The spare warp of a child's loom is stored at the back on a piece that comes off by hand, is turned to release yarn, and goes back on. x is from the loom's centre, z from the rails' undersides.

- Two rails, 19 mm square with R3 edges, centred at x = ±66.5, stick out 48 mm behind a cross plate. They must stop the piece from turning.
- It bears on the plate's rear edge, up to z = 23.5. The plate is cut back 7 mm between x = −55 and 55.
- Warp: 20 ends of 1.4 mm yarn at 3.175 mm pitch, 2 m long, tied in one knot about 20 mm across. Pull is 60 N.
- The warp should leave at z = 60 to 75.
- One turn should release 200 to 300 mm.
- The loom's rear rests on this piece; wound yarn must stay off the table.
- Yearly quantity: 3,000.

A flat board on edge needs no ratchet, since notches in its ends lock it on the rails. It is maple, 152 mm long and 19 mm thick, with 114 mm between winding edges rounded to R3. One turn is 261 mm, and the warp leaves at z = 66.5.

Two metres take eight turns. Two lie side by side in each pitch, so they build four layers, or 5.6 mm. Feet 7 mm high at the lower corners keep that off the table, and it also fits the plate's cut-back.

The notches are 19.8 mm high. The 0.8 mm of play lets the board slide on by hand and tip no more than 0.8/19, or 2.4°, under load.

The knot sits in a recess 25 mm across and 14 mm deep, and pulls on the 5 mm floor. A 6 mm slot leads in from the board's end, so both winding edges stay whole.

The model, in OpenSCAD:

```openscad
// Warp beam. Its origin lies on the front face, midway between the rails and between the edges that the warp is wound on.

$fn = 96;
eps = 0.01;

WIDTH = 152;
RAIL = 19;
RAIL_R = 3;
RAIL_X = (WIDTH - RAIL) / 2;
RELIEF_D = 7;
WARP_H = 114;
WARP_T = 19;
WARP_R = 3;
FOOT_W = 12;  // two feet keep the wound warp off the table
FOOT_H = RELIEF_D;
NOTCH_PLAY = 0.8;
NOTCH_W = RAIL + NOTCH_PLAY;
NOTCH_R = RAIL_R + NOTCH_PLAY / 2;
NOTCH_X = RAIL_X - NOTCH_W / 2;
KNOT_D = 25;  // the warp's knot bears on the floor of this recess
KNOT_DEPTH = 14;
KNOT_X = 52;
KNOT_Z = -34;
KNOT_SLOT = 6;  // runs in from the beam's end, so that the edges which the warp is wound on stay whole

side = WIDTH / 2;
top = WARP_H / 2;
foot_z = -top - FOOT_H;
foot_x = side - FOOT_W;
arc_x = foot_x - FOOT_H;  // centre of the round between foot and relief

module rounded_square(size, r, center = false) {
    offset(r = r) offset(delta = -r) square(size, center = center);
}

// Extrudes along the beam a section drawn with z to the right and y up.
module along_beam(length) {
    rotate([0, -90, 0])
        linear_extrude(length, center = true)
            children();
}

// Cuts from the front face to the given depth an outline drawn in x and z.
module from_front(depth) {
    rotate([90, 0, 0])
        translate([0, 0, -depth])
            linear_extrude(depth + eps)
                children();
}

// Space under the beam, flared at both faces to round the edges there.
module relief_section(below = 0) {
    difference() {
        translate([-below, -eps])
            square([below + FOOT_H + WARP_R, WARP_T + 2 * eps]);
        translate([FOOT_H, 0])
            rounded_square([WARP_H, WARP_T], WARP_R);
    }
}

module relief() {
    translate([0, 0, foot_z]) {
        along_beam(2 * arc_x) relief_section(below = 1);
        for (x = [-arc_x, arc_x])
            translate([x, 0, 0])
                rotate([-90, 0, 0])
                    rotate_extrude()
                        relief_section();
    }
}

module beam() {
    difference() {
        along_beam(WIDTH)
            translate([foot_z, 0])
                rounded_square([top - foot_z, WARP_T], WARP_R);
        relief();
    }
}

module notches() {
    from_front(WARP_T + eps)
        for (x = [-NOTCH_X - RAIL, NOTCH_X + RAIL])
            translate([x, 0])
                rounded_square([2 * RAIL, NOTCH_W], NOTCH_R, center = true);
}

module knot_slot() {
    from_front(WARP_T + eps)
        hull()
            for (x = [KNOT_X, WIDTH - KNOT_X])
                translate([x, KNOT_Z])
                    circle(d = KNOT_SLOT);
}

module knot_recess() {
    from_front(KNOT_DEPTH)
        translate([KNOT_X, KNOT_Z])
            circle(d = KNOT_D);
}

difference() {
    beam();
    notches();
    knot_slot();
    knot_recess();
}
```
